- Clamps the sliding leg of a hand-held instrument at any height, by hand.
- Datum: outer face of the leg's bracket x = 0, positive inwards (mm).
- Thread in the bracket: M3, from x 0 to 3.0.
- The leg's rod, 2.9 diameter, crosses the screw's axis. Its near side is at x 3.1 when clamped, and it backs onto the wall of its hole.
- Must hold 10 N along the rod by friction; assume 0.15, with some oil about.
- Slackened and tightened many times a day, with thin gloves on.
- It may stand out up to 8 from the bracket.
- 1,500 a year.

The rod rubs on the screw's tip and on the wall behind it, so 10 N needs 10 / (2 x 0.15) = 33 N of clamping. On an M3 thread that is about 0.2 x 3 x 33 = 20 N mm. A 9.8 mm knob asks 4 N of the fingers for this, which leaves plenty in hand for an oily rod.

The shank is 5.5 mm long. When it clamps, the knob is still 2.4 mm off the bracket, so it cannot bottom out before the tip grips. The knob is 4 mm thick, and the whole stands out 6.4 mm. Gloves call for a knurl: on a smooth, oily rim, at the same 0.15, thumb and finger would have to pinch with 4 / (2 x 0.15) = 13 N to turn it. So the rim has a straight knurl of 0.8 mm pitch, with 38 grooves 0.3 mm deep, finished to 9.8 mm. A sharp outer edge would catch the gloves, so it has a 0.4 mm chamfer like the inner one's.

The tip is chamfered to 2.2 mm, which starts the thread easily. A 1.1 mm relief under the knob gives the threading tool its run-out.

It is turned from 303 stainless in one chucking, and needs no plating that the fingers would wear through.

The part in CadQuery (millimetres):

```python
"""Thumbscrew. ISO 261 M3; its tip bears on a leg rod.

Here x = 0 is the tip and x runs outwards to the knob, against the brief's x; clamped, the tip lies at the brief's x 3.1.
"""

import cadquery as cq

THUMB_L = 5.5
THUMB_D = 9.8
THUMB_H = 4
THUMB_RELIEF = (1.1, 2.3)
THUMB_KNURL = (38, 0.3)  # grooves, 0.8 apart, and their depth


def turned(*outline):
    """Revolves an outline of (x, diameter) about X."""
    points = [(outline[0][0], 0), *[(x, d / 2) for x, d in outline], (outline[-1][0], 0)]
    return cq.Workplane("XY").polyline(points).close().revolve(360, (0, 0, 0), (1, 0, 0))


(relief, root), end = THUMB_RELIEF, THUMB_L + THUMB_H
screw = turned((0, 2.2), (0.4, 3), (THUMB_L - relief, 3), (THUMB_L - relief, root), (THUMB_L, root),
               (THUMB_L, THUMB_D - 0.8), (THUMB_L + 0.4, THUMB_D), (end - 0.4, THUMB_D), (end, THUMB_D - 0.8))

# A straight knurl; its grooves run out in the chamfers
grooves, depth = THUMB_KNURL
knurl = (cq.Workplane("YZ").workplane(offset=THUMB_L).polarArray(THUMB_D / 2, 180 / grooves, 360, grooves)
         .polygon(4, 2 * depth).extrude(THUMB_H, combine=False))
screw = screw.cut(knurl)

result = screw
```
